A slip clutch protects the gears of an electric prosthetic hand, and this part is one of its two rubbing faces. It turns with a 5.97 mm shaft that has two flats 4.37 mm apart, and lies in a steel wheel's recess of 26.4 mm diameter and 2.7 mm depth; a disc spring of 25 mm outside diameter presses its rim toward the wheel with 570 N. The clutch slips at 1.3 N m, half of it on this face, seldom and in grease, and the torque must stay steady over the years; 600 a year.

The face must slip smoothly on steel after months at rest, so it is phosphor bronze. All edges are plain, and a laser cuts the piece from 1 mm sheet.

The outside diameter is 25.4 mm. It carries the spring's whole rim and clears the recess by 0.5 mm all round. The bore is 6.1 mm with flats 4.5 mm apart, which slides along the shaft but can't turn on it. So the spring's force reaches the wheel without sticking.

Friction works near the rim, where the spring presses. Six holes of 4.5 mm on a 7 mm radius take out about 0.8 g where no pressure is needed. They leave bridges 2.5 mm wide. The disc's 0.65 N m is 93 N at that radius, or 15 N for each bridge, which is 6 MPa in shear.

The part in build123d (millimetres):

```python
"""Friction disc."""

from build123d import *

CLUTCH_D = 6
CLUTCH_FLATS = 4.4
FRICTION_D = 25.4
FRICTION_T = 1
DISC_HOLES = (6, 7, 4.5)


def two_flats(d, across):
    with BuildSketch(mode=Mode.PRIVATE) as outline:
        Circle(d / 2)
        Rectangle(across, d, mode=Mode.INTERSECT)
    return outline.sketch


def keyed_disc(d, bore, across, thick):
    with BuildPart() as disc:
        with BuildSketch():
            Circle(d / 2)
            add(two_flats(bore, across), mode=Mode.SUBTRACT)
        extrude(amount=thick)
    return disc.part


d = FRICTION_D
thick = FRICTION_T

count, r, hole = DISC_HOLES
with BuildPart() as disc:
    add(keyed_disc(d, CLUTCH_D + 0.1, CLUTCH_FLATS + 0.1, thick))
    with PolarLocations(r, count):
        Hole(hole / 2)

result = disc.part
```
